- The smallest man of a chess set that a magnet under the board drags about.
- In the middle of its sole sits a neodymium magnet, 8 mm across and 3 mm high, fixed with epoxy. A felt disc, 22 mm across and 0.5 mm thick, covers sole and magnet.
- It stands on 50 mm squares. Another man, up to 24 mm across, must pass between two pawns on neighbouring squares.
- Pull: about 0.17 N sideways and 0.13 N down, both at the foot; speed 200 mm/s. Mass with magnet at most 20 g.
- The other men are 59 mm high and more; this one should be plainly shorter.
- Picked up by hand thousands of times; pale wood to tell it from the dark side.
- 4,000 a year.

Passing room sets the foot. Two pawns 50 mm apart must leave over 24 mm, so neither may exceed 26 mm. I take 23.6 mm, which leaves 26.4 mm. The sole is 22.8 mm across, just wider than the felt.

Every section is round, so the pawn is turned from beech in one piece. Most of the wood sits in the lowest 20 mm, close to where the magnet pulls, so it slides and doesn't topple. Above, a stem narrows to 9.2 mm under a collar, and a ball of 14.6 mm gives the fingers their hold. The total is 54 mm, shorter than any other man.

The pocket is 8.2 mm wide and 3.1 mm deep. That leaves a thin film for the epoxy and keeps the magnet from standing out under the felt. The outside is oiled, but sole and pocket are masked, as epoxy and felt need bare wood.

CAD program (build123d, mm):

```python
"""White pawn."""

import math
from build123d import *

FELT_D = 22
MAGNET_POCKET = (8.2, 3.1)
MAN_FOOT = [(11.4, 0, 0), (11.8, 3.6, 2), (11.3, 6, -0.6), (11.8, 9.5, 8), (8.1, 19, -0.6), (8.7, 20.7, 1)]
MEN = {
    "pawn": MAN_FOOT + [(6.3, 23.6, -1.6), (4.6, 36.5, -1.6), (7.3, 39.2, 1), (5.6, 41.5, -1.1), (7.3, 46.8, 7.3)],
    "rook": MAN_FOOT + [(7.2, 23.2, -1.2), (6.2, 49.3, -1), (8.7, 52.2, 1.6), (8.9, 58.4, 0.6), (0, 59, 0)],
    "bishop": MAN_FOOT + [(6.4, 23.6, -1.6), (4.5, 41.3, -1.6), (7.3, 44.3, 1), (4.8, 46.6, -1), (5.9, 48.8, 0.9), (4.9, 50.7, -1.1),
                          (6.9, 57, 9), (4.6, 62.6, 4), (1.5, 67.3, -1.1), (2, 69.5, 2)],
    "queen": MAN_FOOT + [(6.7, 23.6, -1.6), (5.1, 46.6, -1.8), (8.5, 49.8, 1.1), (5.9, 52.4, -1), (7.3, 54.9, 1), (6.1, 57.1, -1.1),
                         (6.3, 60.5, -8), (8.9, 67.2, 0.8), (5.2, 69.3, -1.1), (4.6, 67.8, 3.2), (1.4, 72.1, -1.1), (2, 74.2, 2)],
    "king": MAN_FOOT + [(6.8, 23.6, -1.6), (5.2, 47.2, -1.8), (8.5, 50.4, 1.1), (5.9, 53.2, -1), (7.6, 56, 1.1), (6.2, 58.3, -1.1),
                        (7.3, 67, -8), (8.6, 71.8, 0.9), (4.4, 73.2, 1.6), (1.6, 76.1, -1.1), (3.4, 78.5, 1.2), (1.5, 80.9, -1.1), (1.5, 81.2, 1.5)],
    "knight": MAN_FOOT + [(0, 21.7, 0)],
}
ROOK_CUP_D, ROOK_NOTCH, ROOK_NOTCHES = 12, (2.2, 3), 6
BISHOP_SLIT, BISHOP_SLIT_Z, BISHOP_SLIT_TILT = 1.2, 60, 35
QUEEN_SCALLOP_D, QUEEN_SCALLOP_AT, QUEEN_SCALLOPS = 4, (9, 68.6), 8
KING_CROSS_T, KING_CROSS_Z = 3, 76
KNIGHT_NECK = [(21, -7.3, 7.3, 7), (26.5, -7, 9.4, 7), (32.5, -7, 8.6, 6.5), (39, -8, 4.4, 5.6), (46, -9, 1.2, 4.9), (53, -8.4, 2, 4.5), (58, -6, 4, 3.9), (61, -2.5, 4, 2.4)]
KNIGHT_HEAD = [(41, 9.2, 12.8, 1.7), (42.5, 7.8, 13.7, 2.9), (45, 7, 14, 3.4), (48.5, 4.6, 13.7, 4.2), (52, -0.5, 12.9, 5.4), (56, -1.5, 11.7, 5.6), (60, -1, 9.4, 4.6), (62.5, 1, 6, 2.3)]
KNIGHT_MANE, KNIGHT_MANE_T = [(-5, 27), (-9, 36), (-11.3, 47), (-9.8, 56.5), (-4.5, 62.8), (1.5, 64), (6, 63.2)], 3.6
KNIGHT_EAR, KNIGHT_EYE = ((6, 1.9, 62.4), 2.1), ((8.6, 5.5, 56), 1.5)
UP = (Align.CENTER, Align.CENTER, Align.MIN)


def outline(rows):
    """The beads and coves of the rows, joined by tangents: (start, end) for a line, (start, middle, end, rounding) for an arc."""
    circles = [((r - rounding, z), rounding) for r, z, rounding in rows]
    at = lambda k, way: (circles[k][0][0] + circles[k][1] * math.sin(way), circles[k][0][1] - circles[k][1] * math.cos(way))
    ways = [math.atan2(b[1] - a[1], b[0] - a[0]) + math.asin((ra - rb) / math.dist(a, b)) for (a, ra), (b, rb) in zip(circles, circles[1:])]
    ways = [(way + math.pi / 2) % (2 * math.pi) - math.pi / 2 for way in ways] + [math.pi]
    steps = []
    for k in range(1, len(rows)):
        steps.append((at(k - 1, ways[k - 1]), at(k, ways[k - 1])))
        if rows[k][2]:
            steps.append((at(k, ways[k - 1]), at(k, (ways[k - 1] + ways[k]) / 2), at(k, ways[k]), rows[k][2]))
    return steps


def half_section(rows):
    """The face between an outline and its axis."""
    steps = outline(rows)
    first, last = steps[0][0], steps[-1][1 if len(steps[-1]) == 2 else 2]
    with BuildSketch(Plane.XZ) as section:
        with BuildLine():
            for step in steps:
                Line(*step) if len(step) == 2 else ThreePointArc(*step[:3])
            Polyline(*([last] if last[0] > 0.01 else []), (0, last[1]), (0, first[1]), first)
        make_face()
    return section.sketch


def turned_man(kind):
    with BuildPart() as man:
        revolve(half_section(MEN[kind]), Axis.Z)
        Cylinder(MAGNET_POCKET[0] / 2, MAGNET_POCKET[1], align=UP, mode=Mode.SUBTRACT)
    return man.part


def make_pawn():
    return turned_man("pawn")


def make_rook():
    with BuildPart() as rook:
        add(turned_man("rook"))
        with BuildSketch(Plane.XY.offset(MEN["rook"][-1][1])):
            Circle(ROOK_CUP_D / 2)
            with PolarLocations(ROOK_CUP_D / 2, ROOK_NOTCHES):
                Rectangle(ROOK_CUP_D, ROOK_NOTCH[0])
        extrude(amount=-ROOK_NOTCH[1], mode=Mode.SUBTRACT)
    return rook.part


def make_bishop():
    with BuildPart() as bishop:
        add(turned_man("bishop"))
        with Locations(Location((0, 0, BISHOP_SLIT_Z), (0, -BISHOP_SLIT_TILT, 0))):
            Box(FELT_D, FELT_D, BISHOP_SLIT, align=(Align.MIN, Align.CENTER, Align.CENTER), mode=Mode.SUBTRACT)
    return bishop.part


def make_queen():
    with BuildPart() as queen:
        add(turned_man("queen"))
        with Locations((0, 0, QUEEN_SCALLOP_AT[1])), PolarLocations(QUEEN_SCALLOP_AT[0], QUEEN_SCALLOPS, 180 / QUEEN_SCALLOPS):
            Sphere(QUEEN_SCALLOP_D / 2, mode=Mode.SUBTRACT)
    return queen.part


def make_king():
    with BuildPart() as king:
        add(turned_man("king"))
        with Locations(*[(s * (KING_CROSS_T + FELT_D) / 2, 0, KING_CROSS_Z) for s in (-1, 1)]):  # two flats make the finial a cross
            Box(FELT_D, FELT_D, FELT_D, align=UP, mode=Mode.SUBTRACT)
    return king.part


def make_knight():
    with BuildPart() as knight:
        for sections in (KNIGHT_NECK, KNIGHT_HEAD):
            for z, back, front, half in sections:
                with BuildSketch(Plane(((back + front) / 2, 0, z))):
                    Ellipse((front - back) / 2, half)
            loft()
        with BuildSketch(Plane.XZ):  # the mane
            with BuildLine():
                Spline(*KNIGHT_MANE)
                Polyline(KNIGHT_MANE[-1], (3, 58), (-4, 52), (-4, 40), KNIGHT_MANE[0])
            make_face()
        extrude(amount=KNIGHT_MANE_T / 2, both=True)
        (x, y, z), r = KNIGHT_EAR
        with BuildSketch(Plane((x, 0, z), x_dir=(0, 1, 0), z_dir=(1, 0, 0))):  # the ears
            SlotCenterToCenter(2 * y, 2 * r)
            split(bisect_by=Plane.XZ)
        revolve(axis=Axis((x, 0, z), (0, 1, 0)))
        (x, y, z), r = KNIGHT_EYE
        with Locations((x, y, z), (x, -y, z)):
            Sphere(r, mode=Mode.SUBTRACT)
        add(turned_man("knight"))
    return knight.part


result = [make() for kind, make in dict(pawn=make_pawn, rook=make_rook, knight=make_knight, bishop=make_bishop, queen=make_queen, king=make_king).items() if kind == 'pawn'][0]
```
